The left wing of an aerobatic airplane needs its aileron, 3,000 a year and under 10 g each, turning 50° up and 37° down on tape along its top edge. In mm out from the centreline and aft of the propeller plane, the hinge runs from 60, 356 to the wing tip at 494, 326, and the fuselage side from 60, 356 to 54, 458; a horn on top has a tongue 1.5 thick that runs from 92, 367 to 98, 378, which is 30° outboard of straight aft. A carbon strip 100 x 4 x 1 lies against the tongue's outboard side, starting at 89, 360, a 4 mm carbon tube 360 long runs from that strip's rear end to 482, 338, which is 11 mm behind the hinge near the tip, and at full throw the servo can briefly hold 0.10 N m here against 30 Pa of air load.

The hinge moment limits the chord. Tapering it from 114 mm at the root to 74 at the tip gives 0.0405 m²; at 30 Pa and a mean lever of 48 mm that is 0.058 N m, inside the servo's 0.10.

Foamed polypropylene board, 5 mm at 40 kg/m³, makes it 8 g. The outline is die-cut; the rest is routed from the underside.

A 45° bevel, 4.5 mm deep, along the lower front edge lets the surface turn down the full 37° without meeting the wing. The inner end stays 3 mm off the fuselage.

The horn's slot goes right through the sheet, and a groove beside it widens to 2.5 mm so that tongue and strip are glued together. The tube lies in a round-bottomed groove 4.05 wide. The strip holds up its inner end and the hinge near the tip its outer end, so the air load bends the tube and hardly twists the foam.

CAD program (build123d, mm):

```python
"""Left aileron. x runs toward the right wing, so out from the centreline is -x here; y runs aft from the propeller plane, and z down from the top face."""

import math
from build123d import *

SHEET = 5                                       # plain foamed polypropylene board of 40 kg/m3
FACE = SHEET / 2
FLAT = Pos(0, 0, -FACE)                         # flat sheets: x, station, z from the top face
WAIST = (54, 458)
HALF_SPAN = 494
HINGE_ROOT, HINGE_TIP = (60, 356), (HALF_SPAN, 326)
AILERON_ROOT_TRAIL, AILERON_TIP_TRAIL, AILERON_GAP = 470, 400, 3
HINGE_GAP, BEVEL = 1, 4.5                       # 45 degree bevel on the side away from the tape
STRIP_WIDE, STRIP_HIGH, GROOVE_RUNOUT = 1, 4, 1     # strips stand on edge
TUBE_D = 4
TUBE_GROOVE = 4.05
RIB_START, RIB_LENGTH = 5, 100                  # along the side of an aileron's horn, from the hinge
AILERON_SPAR_LENGTH, AILERON_SPAR_AIM = 360, 8  # from the rib's end toward a point so far behind the hinge at the tip
TAIL_BRACE_HOLE = 1.55
HORN_THICK = 1.5
TONGUE = (13, 25)
AILERON_HORN_X = 89
HORN_SKEW = 30
BALL_WIDE = 6.4


def along(a, b, u):
    """The second coordinate of the line a-b where its first is u."""
    return a[1] + (b[1] - a[1]) * (u - a[0]) / (b[0] - a[0])


def flipped(corners, side=-1):
    return [(side * c[0], *c[1:]) for c in corners]


def profile(corners):
    """A face from corners (u, v) or (u, v, radius)."""
    with BuildSketch() as sketch:
        Polygon(*[c[:2] for c in corners], align=None)
        for u, v, radius in (c for c in corners if len(c) > 2):
            fillet(sketch.vertices().sort_by_distance((u, v, 0))[0], radius)
    face = sketch.face()
    return face if face.normal_at().Z > 0 else -face


BALL_OFFSET = (BALL_WIDE + HORN_THICK) / 2


def point(place, *xyz):
    return (place * Pos(*xyz)).position


def hinge_station(x):
    return along(HINGE_ROOT, HINGE_TIP, abs(x))


def aileron_horn_place(side):
    """The horn stands in line with its rod, and its ball lies over the hinge."""
    skew = math.radians(HORN_SKEW)
    aft, outward = Vector(side * math.sin(skew), math.cos(skew), 0), Vector(side * math.cos(skew), -math.sin(skew), 0)
    seat = Vector(side * AILERON_HORN_X, hinge_station(AILERON_HORN_X), -FACE) - outward * BALL_OFFSET
    return Plane(seat, aft, outward * -side).location


def onward(a, b, length):
    """The point so far from a toward b."""
    return tuple(u + (v - u) * length / math.dist(a, b) for u, v in zip(a, b))


def extended(a, b, more=GROOVE_RUNOUT):
    return onward(a, b, -more), onward(b, a, -more)


def beside_horn(side, aft, outboard):
    """A point of an aileron, from where its horn's middle plane meets the hinge."""
    spot = point(aileron_horn_place(side), aft, 0, -side * outboard)
    return spot.X, spot.Y


def aileron_rib_line(side):
    return [beside_horn(side, RIB_START + u, (HORN_THICK + STRIP_WIDE) / 2) for u in (0, RIB_LENGTH)]


def aileron_spar_line(side):
    """The rib carries the spar's inner end and the hinge its outer end, so the air load bends it and hardly twists the foam."""
    start = beside_horn(side, RIB_START + RIB_LENGTH - TUBE_D, HORN_THICK / 2 + STRIP_WIDE + 0.5)
    return start, onward(start, (side * HALF_SPAN, HINGE_TIP[1] + AILERON_SPAR_AIM), AILERON_SPAR_LENGTH)


def horn_slot(place, sheet_place, deep=SHEET):
    ends = [point(sheet_place.inverse() * place, u, 0, 0) for u in TONGUE]
    return (ends[0].X, ends[0].Y), (ends[1].X, ends[1].Y), HORN_THICK, deep


def aileron(side):
    lead = flipped([(x, hinge_station(x) + HINGE_GAP / 2) for x in (HINGE_ROOT[0] + AILERON_GAP, HALF_SPAN)], side)
    lap = extended(*(beside_horn(side, u, STRIP_WIDE / 2) for u in TONGUE))
    return dict(
        outline=lead + flipped([(HALF_SPAN, AILERON_TIP_TRAIL, 1), (WAIST[0] + AILERON_GAP, AILERON_ROOT_TRAIL, 1)], side), bevels=[lead[::side]],
        grooves=[(*aileron_rib_line(side), STRIP_WIDE, STRIP_HIGH), (*lap, HORN_THICK + STRIP_WIDE, STRIP_HIGH), horn_slot(aileron_horn_place(side), FLAT)],
        flutes=[aileron_spar_line(side)])


def run_plane(a, b, z):
    """At a, x toward b."""
    return Plane((*a, z), (b[0] - a[0], b[1] - a[1], 0), (0, 0, 1))


def foam_sheet(outline, windows=(), grooves=(), flutes=(), bevels=(), holes=()):
    """A cut sheet. Grooves, round flutes and bevels lie in the face z = SHEET."""
    with BuildPart() as sheet:
        extrude(profile(outline), SHEET)
        for corners in windows:
            extrude(profile(corners), SHEET, mode=Mode.SUBTRACT)
        for a, b, wide, deep in grooves:
            with BuildSketch(run_plane(a, b, SHEET - deep)):
                with Locations((math.dist(a, b) / 2, 0)):
                    SlotCenterToCenter(math.dist(a, b), wide)
            extrude(amount=deep, mode=Mode.SUBTRACT)
        for a, b in flutes:
            run, length = run_plane(a, b, SHEET - TUBE_D / 2), math.dist(a, b)
            with BuildSketch(run):
                with Locations((length / 2, 0)):
                    SlotCenterToCenter(length, TUBE_GROOVE)
            extrude(amount=TUBE_D, mode=Mode.SUBTRACT)
            with BuildSketch(run):
                with Locations((length / 2, 0)):
                    SlotCenterToCenter(length, TUBE_GROOVE)
                split(bisect_by=Plane.XZ)
            revolve(axis=Axis(run.origin, run.x_dir), mode=Mode.SUBTRACT)
        for bevel in bevels:
            run = run_plane(*bevel, SHEET)
            with BuildSketch(Plane(run.origin - run.x_dir * 10, run.y_dir, run.x_dir)):
                Polygon((-1, -BEVEL - 1), (BEVEL + 1, 1), (-1, 1), align=None)
            extrude(amount=math.dist(*bevel) + 20, mode=Mode.SUBTRACT)
        for mouth, way, deep in holes:
            with BuildSketch(Plane(mouth - way * 5, z_dir=way)):
                Circle(TAIL_BRACE_HOLE / 2)
            extrude(amount=deep + 5, mode=Mode.SUBTRACT)
    return sheet.part


result = foam_sheet(**aileron(-1))
```
